This cross member supports the deck near the nose of a low carrier that cars may drive over. It stands on the floor between two lengthwise walls whose faces are 416.8 mm apart, and the deck lies 100 mm above the floor.

Worst case is a tyre with 15 kN on 150 mm of its length, while the floor rests on the road. Two round pads take that load under the floor, 60 mm either side of the middle. Each is held by an M5 screw that reaches 11.5 mm above the floor. One M6 deck screw comes down in the middle and enters 12 mm. The vehicle has a mass limit, so save weight where you can. It gets wet. We build 20 a year, one in each.

Twenty a year rules out tooling, so it is a 12 mm 6061 plate, laser cut and welded in on edge. Solid, it would weigh 1.35 kg. Three windows of 100 x 58 mm take out 0.55 kg.

The posts between the windows are 20 mm wide and stand exactly over the two pads, so the load runs straight down. One post taking all 15 kN sees 15,000 / (20 x 12) = 63 MPa.

Above each window a 24 mm band carries the deck. With 100 N/mm on it and its ends held by the posts, it bends to 100 x 100² / 12 / 1,152 = 72 MPa. The window corners have 12 mm radii. The band is also deep enough for the M6 thread, 14 mm deep in the middle. The pads' M5 threads run 13 mm up into the feet of the posts.

The part in FreeCAD (millimetres):

```python
"""Nose rib."""

import FreeCAD as App
import Part
from FreeCAD import Vector

CLEARANCE = 15
PAD_T = 3
FLOOR_T = 4
BAY = 100
FLOOR_Z = CLEARANCE + PAD_T
BAY_Z = FLOOR_Z + FLOOR_T
DECK_Z = BAY_Z + BAY
PLATE = 12
WINDOW_Z, WINDOW_R = (40, 98), 12
END_RIB_SCREWS = (0,)
END_RIB_PADS = (-60, 60)
ARM_IN = 222
BUSH_FLANGE = 1
SHIM_T, END_PLAY = 0.5, 0.1  # at the pivots of the wheel arms, which set how far apart the two lengthwise walls stand
LUG_IN = ARM_IN - BUSH_FLANGE - END_PLAY - SHIM_T - PLATE
PITCH = {3: 0.5, 4: 0.7, 5: 0.8, 6: 1, 8: 1.25, 10: 1.5, 12: 1.75}
OUT = Vector(0, 1, 0)
IN = Vector(0, -1, 0)


def bore(piece, holes):
    """Cuts these tapped holes in the piece. holes: (at, along, d, depth)."""
    for at, along, d, depth in holes:
        piece = piece.cut(Part.makeCylinder(d / 2, depth, at, along))
        piece = piece.cut(Part.makeCylinder((d - PITCH[d]) / 2, depth + 3 * PITCH[d], at, along))
    return piece


PAD_TAP = 13


def deck_taps(places):
    return [(Vector(x, DECK_Z, PLATE / 2), IN, 6, 14) for x in places]


def pad_taps(places):
    return [(Vector(x, BAY_Z, PLATE / 2), OUT, 5, PAD_TAP) for x in places]


def make_web(start, stop, windows=(), holes=(), top=DECK_Z):
    """An upright plate of the frame: x along it, y above the road. windows: (from, to)."""
    web = Part.makeBox(stop - start, top - BAY_Z, PLATE, Vector(start, BAY_Z, 0))
    for x0, x1 in windows:
        window = Part.makeBox(x1 - x0, WINDOW_Z[1] - WINDOW_Z[0], PLATE, Vector(x0, WINDOW_Z[0], 0))
        corners = [e for e in window.Edges if abs(e.CenterOfMass.z - PLATE / 2) < 0.001]
        web = web.cut(window.makeFillet(WINDOW_R, corners))
    return bore(web, holes)


END_RIB_HOLES = deck_taps(END_RIB_SCREWS) + pad_taps(END_RIB_PADS)
reach = LUG_IN

result = make_web(-reach, reach, [(-170, -70), (-50, 50), (70, 170)], holes=END_RIB_HOLES)
Part.show(result)
```
